Design the grip bar for the lift door of a bench furnace. The user pulls it out and up with at most 25 N, often in a heat glove. It may reach 55 °C at most during a long hold.

The datum is the door's front face. Two aluminium posts carry the bar level, with its axis 29 mm in front of that face. Their seats will be milled to suit your bar. The posts' outer cheeks stand 134 mm apart and cover the bar's ends; 106 mm stays free between the posts for the hand. One M4 screw comes through each post from inside the door. The screws are 120 mm apart, and their tips end 27 mm in front of the face.

Fingers need at least 20 mm behind the bar, and its front must show no holes. Quantity: 1,500 a year.

A round bar suits a gloved hand at any wrist angle, and the pull goes both out and up. I make it 14 mm thick, which leaves 29 - 7 = 22 mm for fingers. Strength doesn't set the size: 25 N in the middle of a 120 mm span gives 25 x 120 / 4 / 269 mm³ = 2.8 MPa.

The bar is turned from stainless 303, which cuts and taps easily. It also conducts heat about a tenth as well as aluminium, but on so short a bar that helps little. With 16 W/mK in the steel and a loss of about 10 W/m²K to the room, the middle, 53 mm from each post, keeps 1 / cosh(13.4 /m x 0.053 m) = 79% of the posts' rise above room temperature. So the steel alone doesn't secure the 55 °C: the posts too must stay within it where they hold the bar. Measure both in a long hold before the bar is released. If they run hotter, the heat must be stopped at the posts' feet.

At 134 mm long it fills the space between the cheeks. Two M4 holes, 120 mm apart, are tapped from the rear. The screws enter by 27 - 22 = 5 mm, and the thread is 9 mm deep, so they clamp before they bottom. The drilling ends at 11.2 mm and leaves 2.8 mm of metal, so the front stays whole. The ends have 0.3 mm chamfers.

The model, in FreeCAD:

```python
"""Handle bar. The origin is the middle of its axis, 29 mm in front of the door's face; +Y points to the door."""

import FreeCAD as App
import Part
from FreeCAD import Vector

BAR_D = 14
BAR_L = 134
HANDLE_PITCH = 120
X = Vector(1, 0, 0)
Y = Vector(0, 1, 0)
SIDES = (-1, 1)

bar = Part.makeCylinder(BAR_D / 2, BAR_L, Vector(-BAR_L / 2, 0, 0), X)
bar = bar.makeChamfer(0.3, [e for e in bar.Edges if isinstance(e.Curve, Part.Circle)])

for s in SIDES:
    p = Vector(s * HANDLE_PITCH / 2, BAR_D / 2, 0)
    bar = bar.cut(Part.makeCylinder(2, 9, p, Y * -1))
    bar = bar.cut(Part.makeCylinder(1.65, 11.2, p, Y * -1))

result = bar
Part.show(result)
```
